When a tracked rover brakes hard, its nose rests on a small roller at the front of each track, and this part carries that roller from one side only. Take the outer face of the 6 mm track plate as 0; an M8 screw comes through the plate and reaches 14 mm past it. The roller's centre is at 42 mm. Its two 6001 bearings (12 mm bore) occupy 23 to 61 mm with a spacer between them, and need 0.2 mm of end float under a washer and an M8 screw that reaches in 14.4 mm. The belt's guide lugs pass from 10 to 19 mm, with their tips 8.5 mm from the axis. The load is 206 N, in mud and water; 50 a year.

With 206 N acting 42 mm out, the foot has to resist 8.7 N m through a single screw. A foot of 25 mm diameter and 4 mm thickness gives the clamped joint a wide base on the plate.

The guide lugs decide the neck. Their tips sweep 8.5 mm from the axis, so a 14 mm neck leaves 1.5 mm of clearance and still gives the bearing a 1 mm shoulder at 23 mm. Just above the foot, with the M8 thread inside it, the neck sees 206 × 38 = 7,800 N mm on 240 mm³, or 33 MPa.

The journal is 11.99 mm and ends at 61.2 mm, 0.2 mm past the bearings, so the washer stops on the stub and leaves the float. M8 threads 17 mm deep in both ends take the two screws with depth to spare.

Stainless 303 needs no coating on the journal in wet mud, and it turns easily from bar.

The part in build123d (millimetres):

```python
"""Knee stub."""

import math
from build123d import *

TRACK_W = 80
BELT_GAP = 2
WHEEL_W = 44
WHEEL_DISH = 3
KNEE_NECK = 14
INNER_PLATE_X = 243
INNER_PLATE_T = 6
INNER_FACE = INNER_PLATE_X + INNER_PLATE_T
PLATE_GAP = TRACK_W + 2 * BELT_GAP
TRACK_X = INNER_FACE + PLATE_GAP / 2
AXLE_D = 12
FOOT_D = 25
FOOT_T = 4
END_FLOAT = 0.2  # of a wheel on its bearings, or of a roller on its stub
WHEEL_START = TRACK_X - WHEEL_W / 2
BEARING_START, BEARING_END = WHEEL_START + WHEEL_DISH, WHEEL_START + WHEEL_W - WHEEL_DISH
PITCH = {2: 0.4, 2.5: 0.45, 3: 0.5, 4: 0.7, 5: 0.8, 6: 1, 8: 1.25, 10: 1, 12: 1.75, 16: 1.5}
LEAD_IN = 0.5
JOURNAL = 0.01
Z = Vector(0, 0, 1)


def outline(*corners):
    """A face through corners (u, v) or (u, v, radius)."""
    points, runs = [Vector(c[0], c[1]) for c in corners], []
    for k, corner in enumerate(corners):
        here = points[k]
        back, on = (points[k - 1] - here).normalized(), (points[(k + 1) % len(points)] - here).normalized()
        radius, half = corner[2] if len(corner) > 2 else 0, math.radians(back.get_angle(on)) / 2
        middle = here + (back + on).normalized() * (radius / math.sin(half) - radius) if radius else None
        runs.append((here + back * radius / math.tan(half), middle, here + on * radius / math.tan(half)))
    return joined(runs)


def joined(arcs):
    """A face from arcs (start, middle, end), with a line from each to the next."""
    edges = []
    for (start, middle, end), following in zip(arcs, arcs[1:] + arcs[:1]):
        if middle is not None:
            edges.append(Edge.make_three_point_arc(start, middle, end))
        if (following[0] - end).length > 1e-6:
            edges.append(Edge.make_line(end, following[0]))
    return Face(Wire(edges))


def facing(way, *points):
    return [Location(Plane(Vector(point), z_dir=way)) for point in points]


def on_z(z, points, way=1):
    return facing(Z * way, *((u, v, z) for u, v in points))


ORIGIN = [(0, 0)]


def turned(*profile, axis="z"):
    """Revolves a section given as (diameter, position along the axis)."""
    face = outline(*((d / 2, along) for d, along in profile))
    plane, about = {"x": (Plane.YX, Axis.X), "y": (Plane.XY, Axis.Y), "z": (Plane.XZ, Axis.Z)}[axis]
    revolve(plane * face, about)


def shaft_profile(*steps):
    """A solid shaft's section from steps (diameter, from, to), with a lead-in at both ends."""
    points = [point for d, start, end in steps for point in ((d, start), (d, end))]
    (d0, z0), (d1, z1) = points[0], points[-1]
    return [(0, z0), (d0 - 2 * LEAD_IN, z0), (d0, z0 + LEAD_IN), *points[1:-1], (d1, z1 - LEAD_IN), (d1 - 2 * LEAD_IN, z1), (0, z1)]


def bored(places, *steps):
    """Cuts a round hole at each place; its section is (diameter, depth)."""
    section = outline((0, -steps[0][1]), *((d / 2, -depth) for d, depth in steps), (0, -steps[-1][1]))
    with Locations(*places):
        add(Solid.revolve(Plane.XZ * section, 360, Axis.Z), mode=Mode.SUBTRACT)


def tapped(places, thread, depth, through=False):
    core = thread - PITCH[thread]
    bored(places, (thread, 0), (thread, depth), *(() if through else ((core, depth), (core, depth + 2 * PITCH[thread]))))


def post(thread, depth, *steps):
    """A turned post along Z with a tapped hole in each end."""
    turned(*shaft_profile(*steps))
    tapped(on_z(steps[-1][2], ORIGIN) + on_z(steps[0][1], ORIGIN, -1), thread, depth)


shoulder = BEARING_START - INNER_FACE
with BuildPart() as stub:
    post(8, 17, (FOOT_D, 0, FOOT_T), (KNEE_NECK, FOOT_T, shoulder), (AXLE_D - JOURNAL, shoulder, BEARING_END + END_FLOAT - INNER_FACE))

result = stub.part
```
